The pull on a fibre-optic cable, up to 70 N, must pass from its aramid yarn into the plug, and the jacket must be held too. Design the part that clamps both. It is threaded over the cable first and fixed once the yarn is in place.

Measure from T, the rear end of the plug's metal tail.
- Tail: 3.9 mm diameter, with three grooves 0.5 wide and 0.15 deep, their front edges 2.6, 1.8 and 1.0 ahead of T. A 4.6 mm shoulder ends 3.4 ahead.
- Yarn: 0.6 mm², spread round the tail, about 0.05 thick.
- Jacket: 3.0 outside, 0.5 wall, starting 1.2 behind T.
- Rubbery boot, pushed on from behind: 4.5 bore, to be stretched by about 0.3. Its bore narrows from 3.4 behind T.

Volume is 1,000,000 a year.

Yarn and jacket differ by a millimetre in diameter, so this is a stepped tube. It is turned from 6061-T4 aluminium, soft enough to flow when crimped, and is described here as crimped.

The wide end is round, 4.83 mm outside, from 3.1 ahead of T to 0.3 behind. Round pressing loads the yarn evenly. The bore lies on the yarn at 4.0 and runs into the three grooves at 3.7, so the yarn has to bend round their edges before it can slip.

The narrow end is a hexagon, 3.8 across flats, that reaches 3.4 behind T. Its 2.75 bore squeezes the 3.0 jacket by 0.25.

A cone joins the two and opens the boot as it comes on from behind. The round end then stretches the boot by 0.3.

CAD program (CadQuery, mm):

```python
"""Crimp ring. Round where it presses the yarn into the tail's grooves, hexagonal over the jacket; the cone between leads the boot on.

The axis is x; T is at x = 14.8 (TAIL_END), and the cable leaves toward +x.
"""

import math

import cadquery as cq

FERRULE_TRAVEL = 1.2
EDGE = 0.1
TAIL_D, TAIL_END = 3.9, 14.8
BITE_X, BITES, BITE_PITCH, BITE_W, BITE_D = 12.2, 3, 0.8, 0.5, 3.6
YARN_T = 0.1
SPREAD_T = 0.05  # the same yarn, spread round the plug's tail and squeezed
YARN_D = TAIL_D + 2 * SPREAD_T
JACKET_START = TAIL_END + FERRULE_TRAVEL  # the jacket starts behind the tail by the ferrule's travel
CRIMP_D, CRIMP_HEX, CRIMP_BORE = 4.83, 3.8, 2.75
CRIMP_START, CRIMP_STEP, CRIMP_END = 11.7, 15.1, 18.2


def turned(points):
    """A solid of revolution about x from (x, diameter) points."""
    return (
        cq.Workplane("XY")
        .polyline([(x, d / 2) for x, d in points])
        .close()
        .revolve(360, (0, 0, 0), (1, 0, 0))
    )


def tail(start, cover=0):
    """The outline of the plug's grooved tail, front to rear, or of a layer that lies on it."""
    top, root = TAIL_D + 2 * cover, BITE_D + 2 * cover
    points = [(start, top)]
    for i in range(BITES):
        front, rear = BITE_X + i * BITE_PITCH + cover, BITE_X + i * BITE_PITCH + BITE_W - cover
        points += [(front, top), (front, root), (rear, root), (rear, top)]
    return points


body = turned([(CRIMP_START, 0), (CRIMP_START, CRIMP_D), (CRIMP_STEP, CRIMP_D), (JACKET_START, CRIMP_HEX - EDGE), (JACKET_START, 0)])
hexagon = (
    cq.Workplane("YZ")
    .workplane(offset=CRIMP_STEP)
    .polygon(6, CRIMP_HEX / math.cos(math.pi / 6))
    .extrude(CRIMP_END - CRIMP_STEP)
)
bore = turned([(CRIMP_START, 0), *tail(CRIMP_START, SPREAD_T), (TAIL_END + YARN_T, YARN_D), (JACKET_START - YARN_T, CRIMP_BORE),
               (CRIMP_END, CRIMP_BORE), (CRIMP_END, 0)])

result = body.union(hexagon).cut(bore)
```
